This tilting frame holds a ball machine's two throwing motors. Datum: the tilt axis at the frame's ball-side face; x rearward, y up, z toward the ball.

- Motors: 63 across, at (0, ±95), front faces at z −4, noses 24. Three M4 screws each on radius 22, at 60°, 180° and 300° above, turned half round below.
- Tilt: a fixed 16 mm sleeve runs from a flange at z −27.7 to z −9.8, where an M10 bolt head and washer, 8.4 high, lie on it. Balls pass at z 5.7.
- Gear segment: screws on radius 66 at −24°, 2° and 28°, seats at z −14.5.
- Chute screws: (80, −37), (133, 1), (186, 38).
- Snap-in pointer at x −35; 8 mm snap-in sensors at (18, −31) and (48, ±80).
- Recoil: 300 N rearward at z 40. A second bearing, behind the motors, is at z −100. 2,000 a year.

Collars, bosses and sockets stand on a plate, nearly all on one side, so this is a moulding. Glass-filled nylon keeps the motors in line under recoil.

The plate is a 4 mm web with a rim 12 deep round its edge. Each motor sits in a collar that reaches 36 behind the face, with walls that thin from 3.7 to 3 and a gusset at the rear, where recoil pushes. The nose has 0.1 of play in its hole and the motor at least 0.2 in its collar, so the hole takes the side load first. That is half of the 520 N below for each motor; on only half of the web's thickness it makes 260 / (24 × 2) = 5.4 MPa, which the nylon bears easily. The collar backs the hole up, and the face screws keep the motor in and square and stop it turning.

The tilt bearing is a boss 17.5 long round the sleeve. Recoil acts 140 from the second bearing and the two are 81 apart, so this one carries 300 × 140 / 81 = 520 N, or 520 / (16 × 17.5) = 1.9 MPa if the whole length bears. It doesn't: to leave the mould, the bore widens from 16.2 at the recess to 16.5 at the flange, so the load gathers at the recess. On only 4 mm of length it is 520 / (16 × 4) = 8.1 MPa, still little for glass-filled nylon in a joint that turns slowly.

A bolt head on the face would stand 8.4 proud, and balls pass at 5.7. It therefore lies in a recess 10 deep. Gear and chute screws cut their own threads in plain bosses.

CAD program (FreeCAD, mm):

```python
"""Yoke."""

import FreeCAD as App
import Part
from FreeCAD import Vector
from math import cos, radians, sin, tan

DRAFT = 0.7
PILOT = 3.4
M4_CLEAR = 4.5
THROW_APART = 190
HALL_D = 8
HALL_SEAT = 8.5
CENTRE_X = -33
TILT_HOME_R, TILT_HOME_ANGLE, TILT_HOME = 36, -70, 10                             # the elevation at which the sensor meets the magnet
SPACER_D = 16
SPACER_FLANGE = (24, 2.3)
END_PLAY = 0.2
YOKE_X, YOKE_WEB, YOKE_RIM, COLLAR_LONG, BOLT_RECESS = -3, 4, 12, 36, 10
YOKE_OUTLINE = [(-46, -141, 45), (18, -141, 45), (190, 2, 20), (208, 48, 15), (168, 128, 25), (-46, 140, 45)]
MOTOR_D = 63
MOTOR_NOSE = 24
MOTOR_SCREWS = 22
MOTOR_TURNS = (0, 180)                        # the two motors are alike, and each one's tabs face the pivot
SECTOR_Z = -14.5
SECTOR_SCREWS = [(66, angle) for angle in (-24, 2, 28)]
MAGNET_R = 50
CHUTE_LIP = (57, -39)
CHUTE_SLOPE = 35
CHUTE_SCREWS = (20, 85, 150)
POINTER_X = -35
POINTER_SOCKET = (6, 20)
POINTER_HOOK = 9


def polar(r, angle):
    return r * cos(radians(angle)), r * sin(radians(angle))


def rounded(corners, z, inset):
    """A wire at height z with corners (x, y, radius), moved inward by inset."""
    arcs = []
    for i, (x, y, r) in enumerate(corners):
        corner = Vector(x, y, z)
        before = (Vector(*corners[i - 1][:2], z) - corner).normalize()
        after = (Vector(*corners[(i + 1) % len(corners)][:2], z) - corner).normalize()
        half = before.getAngle(after) / 2
        centre = corner + (before + after).normalize() * (r / sin(half))
        points = [corner + before * (r / tan(half)),
                  centre + (corner - centre).normalize() * r,
                  corner + after * (r / tan(half))]
        arcs.append([centre + (p - centre) * ((r - inset) / r) for p in points])
    edges = []
    for i, arc in enumerate(arcs):
        edges.append(Part.Arc(*arc).toShape())
        edges.append(Part.LineSegment(arc[2], arcs[(i + 1) % len(arcs)][0]).toShape())
    return Part.Wire(edges)


def plate(corners, inset, z0, z1, draft):
    """A rounded plate that narrows toward z1."""
    narrowing = abs(z1 - z0) * tan(radians(draft))
    return Part.makeLoft([rounded(corners, z0, inset), rounded(corners, z1, inset + narrowing)], True, True)


def post(d, z0, z1, draft=DRAFT, at=(0, 0)):
    """A round boss or cored hole, d across at z0, that narrows toward z1."""
    base, direction, height = Vector(*at, z0), Vector(0, 0, z1 - z0), abs(z1 - z0)
    if draft:
        return Part.makeCone(d / 2, d / 2 - height * tan(radians(draft)), height, base, direction)
    return Part.makeCylinder(d / 2, height, base, direction)


def bore(d, z0, z1, at):
    return post(d, z0, z1, 0, at)


def block(x0, x1, y0, y1, z0, z1, draft):
    """A block or rib that has these sizes at z0, and narrows toward z1."""
    wires = []
    for z, t in ((z0, 0), (z1, abs(z1 - z0) * tan(radians(draft)))):
        wires.append(Part.makePolygon([
            Vector(x0 + t, y0 + t, z), Vector(x1 - t, y0 + t, z),
            Vector(x1 - t, y1 - t, z), Vector(x0 + t, y1 - t, z), Vector(x0 + t, y0 + t, z)]))
    return Part.makeLoft(wires, True, True)


MOTORS = [(0, THROW_APART / 2), (0, -THROW_APART / 2)]
FACE_SCREWS = [60 + 120 * k for k in range(3)]
SPEED_SENSORS = [(polar(MAGNET_R, 17)[0], s * (THROW_APART / 2 - polar(MAGNET_R, 17)[1])) for s in (1, -1)]
HOME_SENSOR = polar(TILT_HOME_R, TILT_HOME_ANGLE + TILT_HOME)
HOME_SEAT, YOKE_BOSS = -11.5, CENTRE_X + SPACER_FLANGE[1] + END_PLAY - YOKE_X


def on_chute(along, above=0):
    """A point of the yoke's plane, so far up the chute's floor from its lip, and so far over it."""
    point = Vector(*CHUTE_LIP, 0) + App.Rotation(Vector(0, 0, 1), CHUTE_SLOPE).multVec(Vector(along, above, 0))
    return point.x, point.y


def chute_screws():
    """They lie on the tab under the floor."""
    return [on_chute(along, -11) for along in CHUTE_SCREWS]


def yoke_recesses():
    """In its flat face: for the pointer's barbs, and for the home sensor's head and lead."""
    x, y = POINTER_SOCKET[0] / 2 + 0.5, POINTER_SOCKET[1] / 2 + 1.5
    return [
        block(POINTER_X - x, POINTER_X + x, -y, y, 0, POINTER_HOOK - YOKE_RIM, 1),
        post(HALL_D + 4, 0, HOME_SEAT, 1, HOME_SENSOR),
        block(HOME_SENSOR[0] - 13, HOME_SENSOR[0], HOME_SENSOR[1] - 2.6, HOME_SENSOR[1] + 2.6, 0, HOME_SEAT, 1),
    ]


screw_bosses = [(polar(*screw), SECTOR_Z) for screw in SECTOR_SCREWS] + [(at, -YOKE_RIM) for at in chute_screws()]

yoke = plate(YOKE_OUTLINE, 0, 0, -YOKE_RIM, 1)
yoke = yoke.cut(plate(YOKE_OUTLINE, 3.2, -YOKE_WEB, -YOKE_WEB - YOKE_RIM, -1))
bosses, holes = [], []

for (x, y), turn in zip(MOTORS, MOTOR_TURNS):
    bosses.append(post(MOTOR_D + 7.6, -YOKE_WEB, -COLLAR_LONG, at=(x, y)))
    # a gusset behind each collar
    profile = Part.makePolygon([
        Vector(MOTOR_D / 2, y - 2, -YOKE_WEB),
        Vector(MOTOR_D / 2, y - 2, 8 - COLLAR_LONG),
        Vector(MOTOR_D / 2 + 4, y - 2, 8 - COLLAR_LONG),
        Vector(MOTOR_D / 2 + 30, y - 2, -YOKE_WEB),
        Vector(MOTOR_D / 2, y - 2, -YOKE_WEB)])
    gusset = Part.Face(profile).extrude(Vector(0, 4, 0))
    rib = block(0, MOTOR_D + 10, y - 1.4, y + 1.4, -YOKE_WEB, -COLLAR_LONG, DRAFT)
    bosses.append(rib.common(gusset))
    holes.append(post(MOTOR_D + 0.2, -YOKE_WEB, -COLLAR_LONG, -0.5, (x, y)))
    holes.append(post(MOTOR_NOSE + 0.1, 0, -YOKE_WEB, -1, (x, y)))
    for angle in FACE_SCREWS:
        dx, dy = polar(MOTOR_SCREWS, angle + turn)
        holes.append(bore(M4_CLEAR, -YOKE_WEB, 0, (x + dx, y + dy)))

# The pivot: the bolt's head lies in a recess, clear of the ball.
bosses.append(post(35, -YOKE_WEB, -BOLT_RECESS - 3.5, 1))
bosses.append(post(SPACER_D + 7.6, -BOLT_RECESS, YOKE_BOSS))
holes.append(post(28, 0, -BOLT_RECESS, 1))
holes.append(post(SPACER_D + 0.2, -BOLT_RECESS, YOKE_BOSS, -0.5))

for at, end in screw_bosses:
    bosses.append(post(9, -YOKE_WEB, end, 1, at))
    holes.append(bore(PILOT, end, 0, at))

x, y = POINTER_SOCKET[0] / 2, POINTER_SOCKET[1] / 2
bosses.append(block(POINTER_X - x - 2.5, POINTER_X + x + 2.5, -y - 2.5, y + 2.5, -YOKE_WEB, -YOKE_RIM, 1))
holes.append(block(POINTER_X - x, POINTER_X + x, -y, y, POINTER_HOOK - YOKE_RIM, -YOKE_RIM, -0.5))

bosses.append(post(HALL_D + 9.5, -YOKE_WEB, HOME_SEAT - 3, 1, HOME_SENSOR))
bosses.append(post(HALL_D + 6, HOME_SEAT, HOME_SEAT - HALL_SEAT, 1, HOME_SENSOR))
holes.append(bore(HALL_D, HOME_SEAT - HALL_SEAT, 0, HOME_SENSOR))
holes += yoke_recesses()

for at in SPEED_SENSORS:
    bosses.append(post(HALL_D + 6, 0, HALL_SEAT - YOKE_WEB, 1, at))
    holes.append(bore(HALL_D, -YOKE_WEB, HALL_SEAT, at))

yoke = yoke.multiFuse(bosses).removeSplitter()
for hole in holes:
    yoke = yoke.cut(hole)

result = yoke.removeSplitter()
Part.show(result)
```
